The rollers of a small crossed roller bearing are fed in through a radial hole in its outer ring. A plug has to close that hole and carry the rollers as the ring does. Radii are from the bearing's axis.

- Hole: 6 mm, from the ring's bore at 25.5 mm out to a flat seat at 33.3 mm; then a 7 mm recess out to the ring's surface at 35 mm, above which nothing may stand.
- Rollers: 4 mm in diameter, crossed at 45 degrees on a 50 mm circle, centred on the hole. One presses with up to 0.66 kN at 45 degrees to the axis. They must feel no step.
- A 2.5 mm pin, parallel to the bearing's axis, crosses the hole's centre line at 31.25 mm. It is pressed into a blind hole in the ring, 2.49 mm wide.
- Grease must not get out past the plug.
- The plug must be turned true before the pin goes in.
- 3,000 a year, each fitted to its own ring.

Since the rollers cross this piece, it is 100Cr6 like any bearing track, turned from bar, and its inner end is hardened.

The shank is ground to 5.994 mm. A head 1.4 mm thick stops on the seat and fixes the depth; its top lies 0.3 mm under the ring's surface. At 6.9 mm across, the head leaves a thin gap for sealant in the 7 mm recess.

The inner end has the ring's own V, with a round relief from a ball mill. It is finally ground in the ring, with the head clamped on its seat and a slip pin in the hole, which removes any step. The plug then comes out to let the rollers in, and the pressed pin follows only when it is back.

The pin holds the outward push: 0.66 kN x 0.707 = 0.47 kN, over two sections of 4.9 mm², is 48 MPa of shear. Its hole is reamed through ring and plug together, to the ring's 2.49 mm; the plug's is then opened to 2.506 mm, so that the pin slides through it and grips in the ring. It has a chamfer on the side where the pin enters. A slot 1.5 mm wide and 0.7 mm deep, along the pin's direction, shows the angle and takes a blade to turn it. But the slot looks the same half a turn round, where the plug no longer matches its ring. So a dot 0.8 mm across and 0.3 mm deep, milled in the head along with the slot, lies beside the slot's end on the side where the pin enters. From the first fitting on, the plug goes in with its dot toward the ring's face in which the pin's hole opens.

CAD program (build123d, mm):

```python
"""Loading plug. Lies along x, with the bearing's axis on z: its inner end carries on the outer ring's track, without a step."""

import math
from build123d import *

PILOT_PLAY = 0.006  # off the shank, which is ground to match its H6 bore, 0.01 at most; the pin's hole is wider than the pin by as much
EDGE = 0.3
RELIEF_DEPTH = 0.2
HOUSING_D = 70
OUTER_BORE = 51
TRACK_PCD = 50
ROLLER_D = 4
TRACK_HALF = ROLLER_D / math.sqrt(2)  # from the rollers' circle to the point of each V
PLUG_D = 6
PLUG_SUNK = 0.3
PLUG_HEAD_D = 7
PLUG_HEAD_PLAY = 0.1  # for the sealant
PLUG_HEAD_T = 1.4
PLUG_SEAT_R = HOUSING_D / 2 - PLUG_SUNK - PLUG_HEAD_T  # the head stops here, with the plug's track flush with the ring's
PLUG_SLOT_W = 1.5  # along the pin, for the magnetic blade that holds the plug and turns it true
PLUG_SLOT_DEPTH = 0.7
PLUG_MARK_D = 0.8  # a dot by the slot's end on the side where the pin enters, as the slot looks the same half a turn round
PLUG_MARK_DEPTH = 0.3
PLUG_MARK_AT = (1.4, -2.1)  # y and z, on the head's flat between the slot and the chamfer
PIN_D = 2.5  # ISO 2338
PIN_PCD = 62.5
PLUG_RELIEF = 1  # round, from a ball mill
FLIP = Rot(180, 0, 0)


def chamfered(*corners):
    """An outline of (x, y) points from corners (x, y) or (x, y, chamfer)."""
    points = []
    for before, corner, after in zip(corners[-1:] + corners[:-1], corners, corners[1:] + corners[:1]):
        here = Vector(corner[:2])
        if len(corner) == 2:
            points.append(corner)
        else:
            points += [tuple(here + (Vector(other[:2]) - here).normalized() * corner[2])[:2] for other in (before, after)]
    return points


land, point, top = OUTER_BORE / 2, TRACK_PCD / 2 + TRACK_HALF, PLUG_SEAT_R + PLUG_HEAD_T
shank, head = (PLUG_D - PILOT_PLAY) / 2, (PLUG_HEAD_D - PLUG_HEAD_PLAY) / 2
with BuildPart() as plug:
    with BuildSketch(Plane.XY):
        Polygon(*chamfered((land, 0), (land, shank, EDGE), (PLUG_SEAT_R, shank), (PLUG_SEAT_R, head), (top, head, EDGE), (top, 0)), align=None)
    revolve(axis=Axis.X)
    with BuildSketch(Plane.XZ):
        Polygon((point, 0), (point - PLUG_D, PLUG_D), (point - PLUG_D, -PLUG_D), align=None)
        with Locations((point + RELIEF_DEPTH - PLUG_RELIEF / 2, 0)):
            Circle(PLUG_RELIEF / 2)
    revolve(axis=Axis.Z, mode=Mode.SUBTRACT)
    with Locations((top, 0)):
        Box(2 * PLUG_SLOT_DEPTH, PLUG_SLOT_W, PLUG_HEAD_D, mode=Mode.SUBTRACT)
    with Locations((top, *PLUG_MARK_AT)):
        Cylinder(PLUG_MARK_D / 2, 2 * PLUG_MARK_DEPTH, rotation=(0, 90, 0), mode=Mode.SUBTRACT)
    with Locations(Pos(PIN_PCD / 2, 0, -shank) * FLIP):
        CounterSinkHole((PIN_D + PILOT_PLAY) / 2, PIN_D / 2 + EDGE, counter_sink_angle=90)

result = plug.part
```
